- A spur gear in the drive of a robot's last axis. One design serves three places, so 120 are needed a year.
- Place 1: meshes with a 40-tooth pinion, module 2, at 90 mm centres.
- Places 2 and 3: two of these gears mesh with each other at 100 mm centres.
- Shaft in every place: 15 mm, with a 5 × 5 × 14 mm key sunk 3 mm.
- In two places the gear runs in a bearing of its own, 25 × 37 × 7 mm, and the shaft slides in from the other side. In the third it is pressed onto its shaft and needs no bearing.
- Room at places 2 and 3: a round chamber 108 mm across and 17 mm deep. The bearing sits in the wall that closes it, flush with the chamber. Where the gear has no bearing, this wall has a recess instead, 33 mm across and 8.5 mm deep, in line with the shaft.
- Torque 22 Nm at peak, about 3,600 rpm, in grease.

Both centre distances give the same answer: 2 × 90 / 2 − 40 = 50 teeth, and two wheels of 50 stand 100 mm apart. The 104 mm tip circle turns freely in the 108 mm chamber.

The teeth are 12 mm wide. At 22 Nm they carry 22 / 0.05 = 440 N, which is light for case-hardened 16MnCr5. A 3 mm step of 28 mm diameter then meets the bearing's inner ring. Teeth and step take 15 of the 17 mm, so the wheel clears the back wall by 2 mm.

Beyond the step a journal, ground to 25 mm, fills the 7 mm bearing. The keyway runs right through, so the shaft can slide in. It leaves 2.4 mm of wall under the journal, at the slot's corners.

Where no bearing is needed the journal stays unused. It turns freely in the wall's recess, with 4 mm around it and 1.5 mm beyond its end. That costs less than a second gear design.

The blank is turned, hobbed, broached and hardened, then bore and journal are ground.

The model, in build123d:

```python
"""Wrist wheel."""

import math
from collections import namedtuple
from build123d import *

CUT, COMMON = Mode.SUBTRACT, Mode.INTERSECT
MIDDLE = ((0, 0),)
Key = namedtuple("Key", "wide high long sunk")


def level(z=0, x=0, y=0, way=1):
    """A face that looks along z."""
    return Plane((x, y, z), (1, 0, 0), (0, 0, way))


def polar(radius, angle):
    return radius * math.cos(math.radians(angle)), radius * math.sin(math.radians(angle))


WRIST_KEY = Key(5, 5, 14, 3)
KEY_ROOM = 0.3
BACKLASH = 0.04  # modules off each tooth; teeth are hobbed and case-hardened, and their flanks aren't ground
PRESS = 0.012
LEAD_IN = 0.5
WRIST_MODULE = 2
WHEEL_TEETH = 50
WHEEL_FACE = 12
WHEEL_STEP = 3


def outline(corners):
    """A closed outline through corners (x, y) or (x, y, radius)."""
    points = [corner[:2] for corner in corners]
    turn = sum(a[0] * b[1] - a[1] * b[0] for a, b in zip(points, points[1:] + points[:1]))
    with BuildSketch() as sketch:
        Polygon(*(points if turn > 0 else points[::-1]), align=None)
        for x, y, radius in (corner for corner in corners if len(corner) == 3):
            fillet(sketch.vertices().sort_by_distance((x, y, 0))[0], radius)
    return sketch.sketch


def turned(face, corners, mode=Mode.ADD):
    """Revolves an outline of (radius, height) about the face's normal."""
    revolve(Plane(face.origin, face.x_dir, -face.y_dir) * outline(corners), Axis(face.origin, face.z_dir), mode=mode)


def slab(face, size, start, end, mode=Mode.ADD, at=MIDDLE, taper=0):
    """size: wide, long and, if its corners are round, their radius."""
    with BuildSketch(face.offset(start)) as sketch, Locations(*at):
        RectangleRounded(*size) if len(size) == 3 else Rectangle(*size)
    extrude(sketch.sketch, end - start, dir=face.z_dir, taper=taper, mode=mode)


def broken(corners, *which):
    """The outline with a lead-in chamfer at the corners of these numbers."""
    out = []
    for k, corner in enumerate(corners):
        if k not in which:
            out.append(corner)
            continue
        for other in (corners[k - 1], corners[(k + 1) % len(corners)]):
            share = LEAD_IN / math.dist(corner, other[:2])
            out.append((corner[0] + (other[0] - corner[0]) * share, corner[1] + (other[1] - corner[1]) * share))
    return out


def keyway_top(across, key):
    return across / 2 - key.sunk + key.high + KEY_ROOM


def keyway(across, key, start, end):
    top = keyway_top(across, key)
    slab(level(), (top, key.wide), start, end, CUT, [(top / 2, 0)])


def flank(module, teeth, helix=0, backlash=BACKLASH):
    """(radius, half angle) up one involute flank of 20 degrees."""
    lean = math.cos(math.radians(helix))
    pitch, pressure = module * teeth / 2 / lean, math.atan(math.tan(math.radians(20)) / lean)
    base, root = pitch * math.cos(pressure), pitch - 1.25 * module
    low = max(base, root)
    radii = [root] * (root < base) + [low + (pitch + module - low) * share for share in (0, 0.4, 1)]
    half = math.pi / 2 / teeth - backlash / 2 * module / pitch + math.tan(pressure) - pressure
    rolled = [math.acos(min(base / r, 1)) for r in radii]
    steps = [(r, math.degrees(half - math.tan(angle) + angle)) for r, angle in zip(radii, rolled)]
    if base - root > 0.45 * module:  # the fillet that the hob's tip leaves
        steps[:1] = [(root + up * module, steps[0][1] + math.degrees(out * module / root)) for up, out in ((0, 0.3), (0.2, 0.085))]
    return steps


def gear(module, teeth, start, end, helix=0):
    """Involute teeth about z; the first points along x at the start."""
    steps, edges = flank(module, teeth, helix, 2 * BACKLASH if helix else BACKLASH), []
    for k in range(teeth):
        up, down, following = ([Vector(*polar(r, 360 * n / teeth + way * a), start) for r, a in steps] for n, way in ((k, -1), (k, 1), (k + 1, -1)))
        for points in (up, down):
            edges.append(Edge.make_three_point_arc(*points[-3:]))
            if len(points) > 3:
                edges.append(Edge.make_line(*points[:2]) if len(points) == 4 else Edge.make_three_point_arc(*points[:3]))
        edges += [Edge.make_line(up[-1], down[-1]), Edge.make_line(down[0], following[0])]
    section = Face(Wire(edges))
    if helix:
        twist = math.degrees(2 * (end - start) * math.sin(math.radians(helix)) / module / teeth)
        add(Solid.extrude_linear_with_rotation(section, (0, 0, start), (0, 0, end - start), twist))
    else:
        extrude(section, end - start, dir=(0, 0, 1))


def wheel_profile(teeth, bore, journal, shoulder, end):
    tip, r = WRIST_MODULE * (teeth / 2 + 1), (journal + PRESS) / 2
    return broken([(bore / 2, 0), (tip, 0), (tip, WHEEL_FACE), (journal / 2 + 1.5, WHEEL_FACE), (journal / 2 + 1.5, shoulder), (r, shoulder), (r, end),
                   (bore / 2, end)], 0, 6, 7)


WRIST_WHEEL = (WHEEL_TEETH, 15, 25, WHEEL_FACE + WHEEL_STEP, WHEEL_FACE + WHEEL_STEP + 7)  # teeth, bore, journal, shoulder, end


def spur_wheel(teeth, bore, journal, shoulder, end, key):
    with BuildPart() as wheel:
        gear(WRIST_MODULE, teeth, 0, end)
        turned(level(), [(r + (r > journal), z) for r, z in wheel_profile(teeth, bore, journal, shoulder, end)], COMMON)
        keyway(bore, key, 0, end)
    return wheel.part


result = spur_wheel(*WRIST_WHEEL, WRIST_KEY)
```
